Two cable chains start from the same sheet-metal tray, but one of them has to start 17 mm higher, because its far end is carried that much higher. Design the packing piece under its fixed end.

The chain's end bracket is 52 mm wide and stands on a foot 12 mm long. It has two threaded M4 inserts, 42 mm apart, 5 mm from one end of the foot. The tray, 2 mm thick, has matching clearance holes, and the screws come up from below. The bracket must stand flat and must not rock when the chain rolls back and forth, several times a minute for years. Chain and cables weigh about 2 kg. There is open tray all round. Indoor use, 300 a year.

It is a plain block, 17 mm high, 20 mm long and 54 mm wide. That is 1 mm wider than the bracket on each side, and it carries the foot's whole length with a few millimetres to spare, so there is no edge to rock on.

Two 4.5 mm holes, 42 mm apart, go straight through. The same screws then hold tray, block and bracket together, and the block needs no fixing of its own.

I mill it from 6061 and anodise it. A plastic block would carry the weight just as well, but it would creep under the screw heads' clamping force, and the joint would work loose as the chain rolls. The upright corners have a 2 mm radius. It is the same either way round.

The part in FreeCAD (millimetres):

```python
"""Chain spacer."""

import FreeCAD as App
import Part
from FreeCAD import Vector


def both(half, middle=0):
    return middle - half, middle + half


M4_CLEAR = 4.5
CHAIN_ARMS = {1: 89, 2: 106}  # the level of the middle of each chain arm's heel
NARROW_WIDTH = 52


def chain_screws(width, middle=0):
    return both(width / 2 - 5, middle)


CHAIN_SPACER_T = CHAIN_ARMS[2] - CHAIN_ARMS[1]


def panel(a, b, r, height):
    """A plate with rounded upright edges."""
    box = Part.makeBox(a[1] - a[0], b[1] - b[0], height, Vector(a[0], b[0], 0))
    upright = [e for e in box.Edges if abs(e.CenterOfMass.z - height / 2) < 1e-6]
    return box.makeFillet(r, upright)


spacer = panel(both(10), both(NARROW_WIDTH / 2 + 1), 2, CHAIN_SPACER_T)
for y in chain_screws(NARROW_WIDTH):
    spacer = spacer.cut(Part.makeCylinder(M4_CLEAR / 2, CHAIN_SPACER_T, Vector(0, y, 0)))

result = spacer
Part.show(result)
```
